Below a wafer scrubber's wet chamber, an air cylinder swings the brush's upright column through 45 degrees by this lever, which also carries the brush's gear motor under the column. From the column's axis, with x along the parked brush, the cylinder's rod eye moves from (19.1, 46.2) to (-19.1, 46.2) and pushes with 110 N, and a fixed round post of 12.7 at (-33.3, 37.2) must end the swing. Heights count from the motor's face: the eye, 7.8 thick, is centred 4 below it; the column's 22 foot ends 13 above, a bronze bush round that foot starts at 25.5, in a plate at 26, and a 12.7 drive shaft inside has a set screw 8 up, on the -y side; the motor is 50.8 across, with a 12.7 pilot and two M4 threads at x = ±19. Output is 80 levers a year.

The eye's two places put the pin 50 from the column, at 67.5 and 112.5 degrees, so the cylinder has the same 46.2 arm at both ends of the swing. The most torque is 110 N x 50 mm = 5.5 N m.

The lever is milled from aluminium plate, because its seat is stepped and must be bored true to the motor's pilot, and then anodised black. It is 25.4 thick, which leaves 0.1 under the bush. The boss is 52 across to cover the motor. An M6 set screw grips the column's foot and has to hold 5.5 N m / 11 mm = 500 N.

The motor's screw heads are sunk 7 deep, or they would foul the plate above. A 5 mm side hole lets a key reach the drive shaft's screw.

Boss and 16 mm tip are joined by straight tangents. One of these flanks lands on the post 38 along, with 110 x 46.2 / 38 = 134 N. The pin screws into an M4 thread in the tip's underside.

CAD program (CadQuery, mm):

```python
"""Swing lever."""

import math
import cadquery as cq


def on_circle(radius, angle, centre=(0, 0)):
    return centre[0] + radius * math.cos(math.radians(angle)), centre[1] + radius * math.sin(math.radians(angle))


def heading(start, end):
    return math.degrees(math.atan2(end[1] - start[1], end[0] - start[0]))


CLEAR = {3: 3.4, 4: 4.5, 5: 5.5, 6: 6.6, 8: 9}
TAP_DEPTH = {3: 10, 4: 14, 5: 15, 6: 17}
SLIP = 0.03
MOTOR_PILOT = 12.7
MOTOR_SCREWS = [(-38 / 2, 0), (38 / 2, 0)]
BRUSH_SWING = 45
COLUMN_FOOT_D = 22
DRIVE_SHAFT_Z = (578, 864)
LEVER_Z = (574, 599.4)
LEVER_D = 52
LEVER_L = 50
LEVER_TIP_D = 16
LEVER_PIN = on_circle(LEVER_L, 90 - BRUSH_SWING / 2)


def lever(boss_d, tip, tip_d):
    """A boss at the origin and a round tip, joined by their tangents."""
    way = heading((0, 0), tip)
    spread = math.degrees(math.acos((boss_d - tip_d) / 2 / math.hypot(*tip)))
    boss = [on_circle(boss_d / 2, way + turn) for turn in (-spread, 180, spread)]
    end = [on_circle(tip_d / 2, way + turn, tip) for turn in (-spread, 0, spread)]
    return (
        cq.Workplane("XY")
        .moveTo(*boss[0])
        .lineTo(*end[0])
        .threePointArc(end[1], end[2])
        .lineTo(*boss[2])
        .threePointArc(boss[1], boss[0])
        .close()
    )


height = LEVER_Z[1] - LEVER_Z[0]

pin_hole = cq.Workplane("XY").center(*LEVER_PIN).circle(4 / 2).extrude(TAP_DEPTH[4])
clamp_hole = cq.Workplane("XZ").center(0, height - 6).circle(6 / 2).extrude(LEVER_D)
# for the key of the drive shaft's screw
key_hole = cq.Workplane("XZ").center(0, DRIVE_SHAFT_Z[0] + 4 - LEVER_Z[0]).circle(5 / 2).extrude(LEVER_D)

result = (
    lever(LEVER_D, LEVER_PIN, LEVER_TIP_D)
    .extrude(height)
    .faces(">Z")
    .workplane(origin=(0, 0, 0))
    .cboreHole(MOTOR_PILOT + 0.1, COLUMN_FOOT_D + SLIP, height - 3)
    .faces(">Z")
    .workplane(origin=(0, 0, 0))
    .pushPoints(MOTOR_SCREWS)
    .cboreHole(CLEAR[4], 8, 7)
    .cut(pin_hole)
    .cut(clamp_hole)
    .cut(key_hole)
)
```
